Closing a 60 mm square servo motor over its encoder, against dust and water jets at about 100 °C, this cover may reach 35 mm deep from the housing's rear face (x, y from the axis). Inside are a 55.46 mm spigot 6.5 mm high with a 1.5 mm O-ring in a 53.2 mm groove at 4.7 mm, a 56.8 mm band 2 mm high with 4.9 mm wide ears, whose 4.7 mm screw heads reach 3.4 mm, at (17.2, 25.2), (-26, 16), (-16, -26) and (26, -16), and a 40.4 mm board and wires up to 22 mm; M3 threads wait at (-16.3, 26.3) and its quarter turns, and a 4 mm key must pass at (±24.75, ±24.75). A cable box sits on top at y 32, with a 15.4 x 8.1 mm lip that reaches down 0.5 mm and squeezes a gasket of the same outline to 1.2 mm, centred at x 16.85, depth 7.9, M2 screws at (27.3, 9), (6.2, 3.6) and (6.2, 10.8), and an 8 x 3.2 mm plug to pass; 60,000 a year.

The shape is full of pockets and 60,000 are needed, so it is moulded, in PA6-GF30 V0 for stiffness when hot.

The square part ends at 17.3 mm. Only the board's parts and the wires need more depth, so a round crown of 50 mm rises over them to 25.2 mm, with 2 mm walls. The bore is about 55.6 mm at the O-ring and squeezes it by about 19 %. Four pockets clear the ears and screw heads, and four notches sink the M3 heads to 12.8 mm.

The cable box reaches out over one mounting screw. Its pad bridges that corner hollow and leaves 7.1 mm beneath, enough for the key. A sunk seat takes the gasket, and a slot of 9 x 3.8 mm passes the plug. The M2 screws would soon wear out threads in plastic, so three 3 mm holes take brass inserts. The pad's openings all face up and come from one slide.

CAD program (build123d, mm):

```python
"""Encoder cover. z runs rearward from the motor's mounting face, so the housing's rear face lies at z = 70; y is up."""

from functools import cache
from math import cos, radians, sin, tan
from build123d import *

FRAME = 60
BOLT_CIRCLE = 70
LEAD_IN = 0.4
BODY_L, MOTOR_L = 70, 95.2
HOLLOW_AT, HOLLOW_R, HOLLOW_SPLAY, LOBE_R = 20.2, 5, 2.5, 1.8
SPIGOT_BORE = 55.5
SHIELD_SCREW_AT, COVER_SCREW_AT = (16, 26), (-16.3, 26.3)  # each four times round the axis
ODD_SCREW_AT = (17.2, 25.2)  # one shield screw stands off the pattern, so that shield and cover fit one way only
BAND_D, EAR_T, EAR_D = 56.8, 2, 4.9
COVER_END, COVER_WALL, COVER_DRAFT, COVER_EDGE = 87.3, 2, 1, 0.8
CROWN_D, CROWN_DRAFT = 50, 6
HEAD_POCKET_END, COVER_BORE_END = 73.7, 77  # the O-ring's lead-in runs on past the pockets' edges
NOTCH_Z, NOTCH_R, NOTCH_BLEND = 82.8, 3.6, 1.2
PAD_X, PAD_TOP, DRIVER_R = (3, 30), 32, 3.55  # a straight driver passes under the pad to the mounting screw
INSERT_D = 3
INSERT_HOLE_L = 3.4
SEAT, SEAT_INBOARD = (15.7, 8.4), 3.55
WIRE_SLOT_AT, WIRE_SLOT, WIRE_SLOT_DEPTH = (14.9, 79), (9, 3.8), 14  # passes the board's plug
PAD_CORES = [((14.4, 84.2), (10, 2.4), 4.4), ((18.2, 84.2), (2, 2), 8.8), ((14.9, 76.3), (8.6, 2.6), 3.8)]  # place, size, depth
DRAFT = 1
ENCODER_AT = (-20.4, 77.9)
ENCODER_SCREWS = [(-6.9, 1.1), (14.2, -4.3), (14.2, 2.9)]
LIP_H = 0.5
GASKET_SQUEEZED = 1.2
SEAT_DEPTH = LIP_H + GASKET_SQUEEZED
CLEARANCE = {2: 2.2, 2.5: 2.7, 3: 3.4}
ON_BASE = (Align.CENTER, Align.CENTER, Align.MIN)


def polar(r, angle):
    return r * cos(radians(angle)), r * sin(radians(angle))


def spaced(r, count, start=0):
    return [polar(r, start + 360 * k / count) for k in range(count)]


def quartered(x, y):
    return [(x, y), (-y, x), (-x, -y), (y, -x)]


def slope(length, angle):
    return length * tan(radians(angle))


def level(z):
    return Plane.XY.offset(z)


def from_top(y):
    """A plane that looks down on the motor; its own x and y are the motor's x and z."""
    return Plane((0, y, 0), x_dir=(1, 0, 0), z_dir=(0, -1, 0))


BOLT_HOLES = spaced(BOLT_CIRCLE / 2, 4, 45)
SHIELD_SCREWS, COVER_SCREWS = [ODD_SCREW_AT, *quartered(*SHIELD_SCREW_AT)[1:]], quartered(*COVER_SCREW_AT)


def half_section(points):
    """Half of a round piece's section, from (radius, z) corners."""
    with BuildSketch(Plane.XZ) as section:
        with BuildLine():
            Polyline(points, close=True)
        make_face()
    return section.sketch


def sharp(part, edge):
    """Whether two faces meet at an angle along this edge."""
    a, b = [face.normal_at(edge @ 0.5) for face in part.faces() if edge in face.edges()]
    return a.get_angle(b) > 10


def body_outline():
    """The square frame with a hollow at each corner for the mounting screw."""
    mouth = HOLLOW_AT - slope(FRAME / 2 - HOLLOW_AT, HOLLOW_SPLAY)
    corners = zip(quartered(FRAME / 2, mouth), quartered(HOLLOW_AT, HOLLOW_AT), quartered(mouth, FRAME / 2))
    with BuildSketch() as outline:
        Polygon(*[point for corner in corners for point in corner], align=None)
        fillet([v for v in outline.vertices() if abs(abs(v.X) - abs(v.Y)) < 0.01], HOLLOW_R)
        fillet([v for v in outline.vertices() if max(abs(v.X), abs(v.Y)) > FRAME / 2 - 0.01], LOBE_R)
    return outline.sketch


def shield_ears(play=0):
    """The band round the shield with its four screw ears."""
    with BuildSketch() as ears:
        Circle(BAND_D / 2 + play)
        for x, y in SHIELD_SCREWS:
            SlotCenterPoint((0.8 * x, 0.8 * y), (x, y), EAR_D + 2 * play)
    return ears.sketch


SEAT_AT, *PAD_SCREWS = [(-ENCODER_AT[0] - x, ENCODER_AT[1] + y) for x, y in ((SEAT_INBOARD, 0), *ENCODER_SCREWS)]


@cache
def cover_room():
    """The inside of the encoder cover"""
    bore, ceiling, roof = SPIGOT_BORE / 2 + 0.03, COVER_END - COVER_WALL, MOTOR_L - COVER_WALL
    crown = CROWN_D / 2 - COVER_WALL
    with BuildPart() as room:
        revolve(half_section([(0, BODY_L), (bore + LEAD_IN, BODY_L), (bore + LEAD_IN, HEAD_POCKET_END - 0.4), (bore + 0.04, HEAD_POCKET_END + 0.4), (bore, COVER_BORE_END), (bore - 0.3, ceiling - 0.8), (bore - 1.1, ceiling),
                              (crown + 1, ceiling), (crown, ceiling + 1), (crown - slope(roof - ceiling, CROWN_DRAFT), roof - 0.6), (crown - 1.5, roof), (0, roof)]), Axis.Z)
        # Walls round the four screw notches
        with BuildSketch(level(ceiling + 0.5)):
            with Locations(COVER_SCREWS):
                Circle(NOTCH_R + 1.4)
        extrude(amount=NOTCH_Z - COVER_WALL - ceiling - 0.5, taper=2, mode=Mode.SUBTRACT)
        # Pockets for the shield's ears and their screw heads; behind them the corners are cored out
        extrude(level(BODY_L) * shield_ears(0.2), EAR_T + 0.2, taper=DRAFT)
        with BuildSketch(level(BODY_L)):
            for x, y in SHIELD_SCREWS:
                SlotCenterPoint((0.9 * x, 0.9 * y), (x, y), EAR_D + 0.5)
        extrude(amount=HEAD_POCKET_END - BODY_L, taper=DRAFT)
        with BuildSketch(level(BODY_L + EAR_T)):
            with Locations(SHIELD_SCREWS[1:]):
                Circle(1.7)
        extrude(amount=ceiling - 1 - BODY_L - EAR_T, taper=DRAFT)
        with BuildSketch(level(BODY_L)):
            with Locations(COVER_SCREWS):
                Circle(CLEARANCE[3] / 2 + 0.05)
        extrude(amount=NOTCH_Z - BODY_L, taper=0.6)
    return room.part


@cache
def cover_well():
    """Seat of the encoder box with the plug's way, the holes for three inserts and the cores under the foot"""
    with BuildPart() as well:
        with BuildSketch(from_top(PAD_TOP)):
            with Locations(SEAT_AT):
                RectangleRounded(*SEAT, 1.5)
        extrude(amount=SEAT_DEPTH, taper=DRAFT)
        for place, size, depth in ((WIRE_SLOT_AT, WIRE_SLOT, WIRE_SLOT_DEPTH), *PAD_CORES):
            with BuildSketch(from_top(PAD_TOP)):
                with Locations(place):
                    RectangleRounded(*size, 0.6)
            extrude(amount=depth, taper=0.6)
        with Locations(from_top(PAD_TOP)):
            with Locations(PAD_SCREWS[0]):
                Cylinder(INSERT_D / 2, INSERT_HOLE_L + 1, align=ON_BASE)
            with Locations(PAD_SCREWS[1:]):
                Cylinder(INSERT_D / 2, INSERT_HOLE_L, align=ON_BASE)
    return well.part


def cover_pad():
    """The encoder box's pad stands out over one corner hollow, which stays open under it."""
    wall, roof, top = BOLT_HOLES[0][0] - DRIVER_R, BOLT_HOLES[0][1] + DRIVER_R, PAD_TOP + 1
    with BuildPart() as pad:
        with BuildSketch(level(BODY_L)) as outline:
            Polygon((PAD_X[0], HOLLOW_AT), (wall, HOLLOW_AT), (wall, roof), (PAD_X[1], roof), (PAD_X[1], top), (PAD_X[0], top), align=None)
            fillet(outline.vertices().sort_by_distance((wall, roof))[0], DRIVER_R)
        extrude(amount=COVER_END - BODY_L, taper=0.6)
        split(bisect_by=from_top(PAD_TOP))
    return pad.part


@cache
def cover_skin():
    x, y = COVER_SCREW_AT
    with BuildSketch() as notch:
        with Locations((x + NOTCH_R, y - NOTCH_R)):
            RectangleRounded(12, 12, NOTCH_R, align=(Align.MAX, Align.MIN))
    with BuildPart() as skin:
        extrude(level(BODY_L) * body_outline(), COVER_END - BODY_L, taper=COVER_DRAFT)
        with BuildSketch(level(COVER_END)):
            with PolarLocations(0, 4):
                add(notch.sketch)
        extrude(amount=NOTCH_Z - COVER_END, taper=2, mode=Mode.SUBTRACT)
        fillet([e for e in skin.edges() if NOTCH_Z + 1 < e.center().Z < COVER_END - 1 and sharp(skin.part, e)], NOTCH_BLEND)
        fillet(skin.faces().sort_by(Axis.Z)[-1].edges(), COVER_EDGE)
        add(cover_pad())
        with BuildSketch(level(COVER_END)):
            Circle(CROWN_D / 2)
        extrude(amount=MOTOR_L - COVER_END, taper=CROWN_DRAFT)
        fillet(skin.faces().sort_by(Axis.Z)[-1].edges(), COVER_WALL)
    return skin.part


with BuildPart() as cover:
    add(cover_skin())
    add(cover_room(), mode=Mode.SUBTRACT)
    add(cover_well(), mode=Mode.SUBTRACT)

result = cover.part
```
